The base carries an optical encoder on a motor's back, where it may run at 100 °C; 20,000 are needed a year. With z = 0 on the motor's rear face and y toward the connector, it is located by a 13.5 mm hole and two M2 threads at x = ±11.75, and an 8 mm shaft turns through it, on which the base must be centred when fitted. The optical module, 26.6 mm wide with 2 mm chamfered inner corners, lies from y = 8.5 to 20.2 with its underside at z = 3.0 and 2-56 screws at x = ±10.5, y = 14.6, and slides in along y over a disc at z = 8.1; a plug 12.7 × 2.54 mm, with ribs 1.8 mm high on top, enters from +y onto pins at z = 5.5, and a cover 31.2 mm wide with 1.5 mm walls closes on it at z = 2.1, with 2.5 mm thread-forming screws at x = ±11.7, y = 27.3.

PBT-GF30 keeps its size in heat and damp, which matters under an optical module, and it moulds all the locating features in one shot.

The plate is 2.1 mm thick. Its 13.2 mm spigot has 0.15 mm of play a side in the motor's hole, and the screw holes are 2.4 mm, so the base can be centred on the shaft before it is tightened. The 10.5 mm bore clears the shaft by 1.25 mm.

Two pads, 0.9 mm high, set the module at z = 3.0 and let it slide in flat. Two stops at 45° catch its chamfered corners and fix it in x and y together. Holes of 3.2 mm through the pads take threaded inserts.

For the plug, three rails end at z = 4.08, 0.15 mm below it, and a sill across the mouth shuts it out the wrong way up. A part rim and two bosses, 5.4 mm high with 2.15 mm pilot holes, locate the cover and give its screws their thread.

CAD program (CadQuery, mm):

```python
"""Encoder base."""

import math
import cadquery as cq

LEAD_IN = 0.3
REAR_HOLE_D = 13.5
ENC_W = 31.2
ENC_BASE_T = 2.1
ENC_DRAFT = 1.5
ENC_SCREW_X, ENC_SCREW_Y = 11.7, 27.3
ENC_WALL = 1.5
ENC_PLAY = 0.15  # a side, round the base's spigot, rim and bosses
SHROUD_END = 33.0
PLUG_W, PLUG_T, PLUG_PLAY = 12.7, 2.54, 0.15
ENC_RIB, ENC_RIB_DRAFT, GUIDE_FROM = 1.0, 0.5, 25.4
ENC_MOUNT_SPAN = 23.5  # outside the rear bearing
ENC_MOUNT_HOLE_D = 2.4
ENC_SPIGOT_H = 0.8
ENC_BASE_HOLE_D = 10.5
ENC_RIM_T, ENC_RIM_H, ENC_RIM_END = 1.1, 1.2, -3.0
ENC_BOSS_D, ENC_BOSS_H = 5.1, 5.4
COVER_PILOT_D = 2.15
MODULE_W = 26.6
MODULE_FROM = 8.5
MODULE_TO = 20.2
MODULE_HOLE_X = 10.5
MODULE_HOLE_Y = 14.6
MODULE_CORNER, MODULE_STOP_T, MODULE_STOP_H = 2.0, 1.0, 1.5  # its chamfered corners nest in two stops
MODULE_PAD_W, MODULE_PAD_L, MODULE_PAD_H, MODULE_PAD_R = 6.8, 9.0, 0.9, 2.0
INSERT_D = 3.2
HEADER_Z = 5.5
PLUG_FLOOR = HEADER_Z - PLUG_T / 2 - PLUG_PLAY
SHROUD_W = PLUG_W + 2 * (PLUG_PLAY + ENC_WALL)


def slope(degrees):
    return math.tan(math.radians(degrees))


FROM_Y = (True, False, False)


def encoder_outline():
    """Round about the shaft, square at the connector end."""
    r = ENC_W / 2
    end = ENC_SCREW_Y + r - ENC_SCREW_X
    return (
        cq.Workplane("XY", origin=(0, 0, ENC_BASE_T))
        .moveTo(-r, 0)
        .threePointArc((0, -r), (r, 0))
        .lineTo(r, ENC_SCREW_Y)
        .tangentArcPoint((ENC_SCREW_X, end), relative=False)
        .lineTo(-ENC_SCREW_X, end)
        .tangentArcPoint((-r, ENC_SCREW_Y), relative=False)
        .close()
    )


def encoder_shell():
    """Body and connector shroud, drafted from the seam."""
    body = encoder_outline().extrude(-ENC_BASE_T, taper=ENC_DRAFT)
    shroud = (
        cq.Workplane("XY", origin=(0, (ENC_SCREW_Y + SHROUD_END) / 2, ENC_BASE_T))
        .rect(SHROUD_W, SHROUD_END - ENC_SCREW_Y)
        .extrude(-ENC_BASE_T, taper=ENC_RIB_DRAFT)
    )
    return body.union(shroud)


COVER_SCREWS = [(side * ENC_SCREW_X, ENC_SCREW_Y) for side in (-1, 1)]
MODULE_HOLES = [(side * MODULE_HOLE_X, MODULE_HOLE_Y) for side in (-1, 1)]
MODULE_CORNERS = [(side, side * (MODULE_W - MODULE_CORNER) / 2, MODULE_FROM + MODULE_CORNER / 2) for side in (-1, 1)]

# Spigot in the motor's hole; within its play the base is centred on the shaft before it is screwed down
spigot = (
    cq.Workplane("XY")
    .circle(REAR_HOLE_D / 2 - ENC_PLAY)
    .extrude(-ENC_SPIGOT_H)
    .faces("<Z")
    .chamfer(LEAD_IN)
)

# Rim and bosses that locate the cover
rim_r = ENC_W / 2 - ENC_WALL - ENC_PLAY
rim = (
    cq.Workplane("XY", origin=(0, 0, ENC_BASE_T))
    .circle(rim_r)
    .circle(rim_r - ENC_RIM_T)
    .extrude(ENC_RIM_H)
    .intersect(
        cq.Workplane("XY", origin=(0, ENC_RIM_END - ENC_W / 2, ENC_BASE_T))
        .box(ENC_W, ENC_W, ENC_RIM_H, centered=(True, True, False))
    )
)
boss = (
    cq.Workplane(obj=cq.Solid.makeCone(ENC_BOSS_D / 2, ENC_BOSS_D / 2 - ENC_BOSS_H * slope(ENC_DRAFT), ENC_BOSS_H))
    .faces(">Z")
    .chamfer(LEAD_IN)
)
bosses = (
    cq.Workplane("XY", origin=(0, 0, ENC_BASE_T))
    .pushPoints(COVER_SCREWS)
    .eachpoint(lambda loc: boss.val().moved(loc), True)
)

# Two pads for the module, each with the hole for an insert
pads = (
    cq.Workplane("XY", origin=(0, 0, ENC_BASE_T))
    .pushPoints([(x, MODULE_TO - MODULE_PAD_L / 2) for x, _ in MODULE_HOLES])
    .rect(MODULE_PAD_W, MODULE_PAD_L)
    .extrude(MODULE_PAD_H)
    .edges("|Z")
    .fillet(MODULE_PAD_R)
)

base = encoder_shell().union(spigot).union(rim).union(bosses).union(pads)

# Two stops in a vee: the module slides flat along its pads, over the disc, until its corners nest in them
for side, x, y in MODULE_CORNERS:
    stop = (
        cq.Workplane("XY")
        .box(MODULE_CORNER, MODULE_STOP_T, MODULE_PAD_H + MODULE_STOP_H, centered=FROM_Y)
        .translate((0, -MODULE_STOP_T, 0))
        .rotate((0, 0, 0), (0, 0, 1), side * 45)
        .translate((x, y, ENC_BASE_T))
    )
    base = base.union(stop)

# Three rails and a sill hold the plug level with the pins, and shut it out the wrong way up
floor_w = PLUG_W - 2 * PLUG_PLAY
rails = (
    cq.Workplane("XY", origin=(0, GUIDE_FROM, ENC_BASE_T))
    .rarray((floor_w - ENC_RIB) / 2, 1, 3, 1)
    .box(ENC_RIB, SHROUD_END - ENC_RIB - GUIDE_FROM, PLUG_FLOOR - ENC_BASE_T, centered=FROM_Y)
)
sill = (
    cq.Workplane("XY", origin=(0, SHROUD_END - ENC_WALL - PLUG_PLAY, ENC_BASE_T))
    .box(floor_w, ENC_WALL, PLUG_FLOOR - ENC_BASE_T, centered=FROM_Y)
    .edges(">Y and >Z")
    .chamfer(2 * LEAD_IN)
)
base = base.union(rails).union(sill)

base = (
    base.copyWorkplane(cq.Workplane("XY", origin=(0, 0, ENC_BASE_T + ENC_BOSS_H)))
    .pushPoints(MODULE_HOLES)
    .hole(INSERT_D)
    .pushPoints([(0, 0)])
    .hole(ENC_BASE_HOLE_D)
    .pushPoints([(-ENC_MOUNT_SPAN / 2, 0), (ENC_MOUNT_SPAN / 2, 0)])
    .hole(ENC_MOUNT_HOLE_D)
    .pushPoints(COVER_SCREWS)
    .hole(COVER_PILOT_D)
)

result = base
```
